First gear of the train that bends a robot's wrist. It sits on a gearbox's output shaft and drives an idler. Our shop can harden gears but not grind their teeth.

Datum: the gear room's floor is z = 0.
- Shaft: 20 mm, with a shoulder at z = 1.2 and its end at z = 23.5. It carries a 6 mm key from z = 1.5 to 23.
- Idler: 23 teeth, module 2.5, 20° pressure angle, 50 mm away, teeth from z = 1.1 to 23.9.
- The cover's inner face is at z = 25.

The gear turns both ways at up to 117 rpm in oil, with 150 N m at peak. It must not rock on its shaft when the torque reverses. Allow 0.1 mm of backlash in the mesh, half of it from this gear. 1,000 a year.

Centre distance and module leave one answer: 2 × 50 / 2.5 - 23 = 17 teeth, which a 20° hob cuts practically without undercut.

At peak the teeth bear 150 / 0.02125 = 7.1 kN. A face of 22.6 mm nearly fills the room, from the shoulder to 1.2 mm short of the cover, and brings the bending stress to about 410 MPa by Lewis. That calls for case-hardened 16MnCr5.

The key alone would let the gear rock at each reversal. The bore is therefore 19.96 mm, tight on the 20 mm shaft; warmed to 170 °C, the gear goes on with a light push. The keyway runs right through, so it can be broached, and about 5 mm of steel remains between it and the tooth roots.

Turning, broaching and hobbing come before hardening. Only the bore is ground afterwards. The teeth keep the quench's run-out, and the 0.05 mm taken off them, this gear's share of the backlash, makes room for it.

CAD program (FreeCAD, mm):

```python
"""J5 pinion."""

import math

import FreeCAD as App
import Part
from FreeCAD import Vector

LEAD_IN = 0.5
AXIS_Z = Vector(0, 0, 1)


def polar(radius, angle, z):
    return Vector(radius * math.cos(math.radians(angle)), radius * math.sin(math.radians(angle)), z)


KEYS = {10: (3, 1.4), 14: (5, 2.3), 19: (6, 2.8), 20: (6, 2.8), 22: (6, 2.8)}  # DIN 6885, by shaft: width, depth in the hub
BACKLASH = 0.1


def spline(points):
    curve = Part.BSplineCurve()
    curve.interpolate(points)
    return curve.toShape()


def gaps(module, count, start, end):
    """What a 20 degree hob takes away; a tooth stands on +X."""
    pitch, pressure = module * count / 2, math.radians(20)
    base, root, over = pitch * math.cos(pressure), pitch - 1.25 * module, pitch + 1.2 * module
    low, flank = max(base, root), []
    for r in (low + (over - low) * t for t in (0, 0.1, 0.3, 0.6, 1)):
        roll = math.acos(base / r)
        flank.append((r, math.degrees((math.pi / 2 + BACKLASH / 2 / module) / count + math.tan(roll) - roll - math.tan(pressure) + pressure)))
    left, right = ([polar(r, way * angle, start) for r, angle in flank] for way in (1, -1))
    floor = [polar(root, way * 0.7 * flank[0][1], start) for way in (1, -1)] if base > root else []
    chain = [left[0], *floor, right[0]]
    edges = [Part.makeLine(a, b) for a, b in zip(chain, chain[1:])]
    edges += [spline(right), Part.makeLine(right[-1], left[-1]), spline(left)]
    gap = Part.Face(Part.Wire(edges)).extrude(Vector(0, 0, end - start))
    return [gap.rotated(Vector(0, 0, 0), AXIS_Z, 360 * (k + 0.5) / count) for k in range(count)]


def pressed_bore(shaft):
    """The bore of a gear that is tight on its keyed shaft; warmed to 170 C, it goes on with a light push."""
    return shaft - round(0.002 * shaft, 2)


def keyway(shaft, start, end):
    width, depth = KEYS[shaft]
    return Part.makeBox(shaft / 2 + depth, width, end - start, Vector(0, -width / 2, start))


def plain_bore(d, start, end, lead_in=LEAD_IN):
    r = d / 2
    return [
        Part.makeCylinder(r, end - start, Vector(0, 0, start)),
        Part.makeCone(r + lead_in, r, lead_in, Vector(0, 0, start)),
        Part.makeCone(r, r + lead_in, lead_in, Vector(0, 0, end - lead_in)),
    ]


def gear_blank(module, count, start, end):
    blank = Part.makeCylinder(module * (count + 2) / 2, end - start, Vector(0, 0, start))
    # The cylinder's seam goes to -X, where a gap removes it
    return blank.rotated(Vector(0, 0, 0), AXIS_Z, 180)


module, count, start, end = 2.5, 17, 1.2, 23.8
HYPOID_SHAFT = 20
bore = HYPOID_SHAFT

gear = gear_blank(module, count, start, end)
for cutter in plain_bore(pressed_bore(bore), start, end):
    gear = gear.cut(cutter)
gear = gear.cut(keyway(bore, start, end))
gear = gear.cut(gaps(module, count, start, end))

result = gear
Part.show(result)
```
